Under the plywood deck of a cargo robot, two cross-members carry the load down to the hull, 400 a year. Each is welded between side tubes of 30 mm square section, 1,240 mm apart, and rests at x ±595 mm from its middle on posts with an M10 thread, screwed down from above, and at x ±285 on legs welded beneath it. The worse placed one takes two thirds of a 500 kg pallet, 1,200 mm wide, at 3 g: 9.8 kN spread along it; the 12 mm floor, which ends at x ±580, is held down by countersunk M5 screws, and rain gets everywhere.

A tube of 30 x 30 x 2.5 mm matches the deck's front and rear tubes, so the floor lies flat over all of them. The longest span is 570 mm between the legs. With 8.2 N/mm on it the moment is 332 N m, and with a section modulus of about 2,170 mm³ the stress is 153 MPa. S355 leaves a margin of more than two.

It is sawn square to 1,240 mm. Over each post a 20 mm hole in the top wall lets the M10 screw and its key through, and an 11 mm hole in the bottom wall takes the screw, so its head clamps one wall and cannot crush the tube. Both lie outside the floor's edge and can be reached with the floor in place.

The walls are too thin for threads, so four countersunk holes in the top, at x ±160 and ±480, take M5 rivet nuts. Two 6 mm holes underneath let water out.

The model, in FreeCAD:

```python
"""Deck bearer."""

import FreeCAD as App
import Part
from FreeCAD import Vector

DECK_W = 1300
TUBE = 30
TUBE_WALL = 2.5
TUBE_R = 4
FLOOR_SCREW_X = (-480, -160, 160, 480)
DRAIN_D = 6
DRAIN_END = 90
POST_X = 595
SIDES = (-1, 1)
CLEAR = {3: 3.4, 4: 4.5, 5: 5.5, 6: 6.6, 8: 9, 10: 11, 12: 13.5, 16: 17.5}  # clearance holes
ACCESS = {6: 13, 10: 20}
RIVET_NUTS = {4: (6.1, 9, 9, 4.5), 5: (7.1, 10, 10.5, 6), 8: (11.1, 14, 16, 8.5)}  # hole, countersink, length once set, thread


def bore(part, diameter, depth, places, sink=0):
    """Holes in the part, from each place (point, way in); sink: the diameter of a 90 degree countersink."""
    for point, way in places:
        part = part.cut(Part.makeCylinder(diameter / 2, depth, point, way))
        if sink:
            part = part.cut(Part.makeCone(sink / 2, diameter / 2, (sink - diameter) / 2, point, way))
    return part


def nut_seats(part, thread, wall, places):
    """Holes for countersunk rivet nuts, where a wall is too thin for a thread."""
    return bore(part, RIVET_NUTS[thread][0], wall, places, sink=RIVET_NUTS[thread][1])


def rounded_bar(length, w, h, r):
    """Solid bar along x, centred on the origin, with its long edges rounded."""
    bar = Part.makeBox(length, w, h, Vector(-length / 2, -w / 2, -h / 2))
    return bar.makeFillet(r, [e for e in bar.Edges if e.BoundBox.XLength > length / 2])


def box_tube(length, w=TUBE, h=TUBE, wall=TUBE_WALL, r=TUBE_R):
    """Box section along x, length on its axis."""
    outer = rounded_bar(length, w, h, r)
    return outer.cut(rounded_bar(length, w - 2 * wall, h - 2 * wall, r - wall))


def wall_at(xs, face, h=TUBE):
    """Places on one wall of a box section: face is "+z" or "-z"."""
    s = 1 if face[0] == "+" else -1
    return [(Vector(x, 0, s * h / 2), Vector(0, 0, -s)) for x in xs]


def drains(part, length):
    return bore(part, DRAIN_D, TUBE_WALL, wall_at([s * (length / 2 - DRAIN_END) for s in SIDES], "-z"))


tube = box_tube(DECK_W - 2 * TUBE)
tube = nut_seats(tube, 5, TUBE_WALL, wall_at(FLOOR_SCREW_X, "+z"))
tube = drains(tube, DECK_W)
tube = bore(tube, CLEAR[10], TUBE_WALL, wall_at([s * POST_X for s in SIDES], "-z"))
tube = bore(tube, ACCESS[10], TUBE_WALL, wall_at([s * POST_X for s in SIDES], "+z"))

result = tube.removeSplitter()
Part.show(result)
```
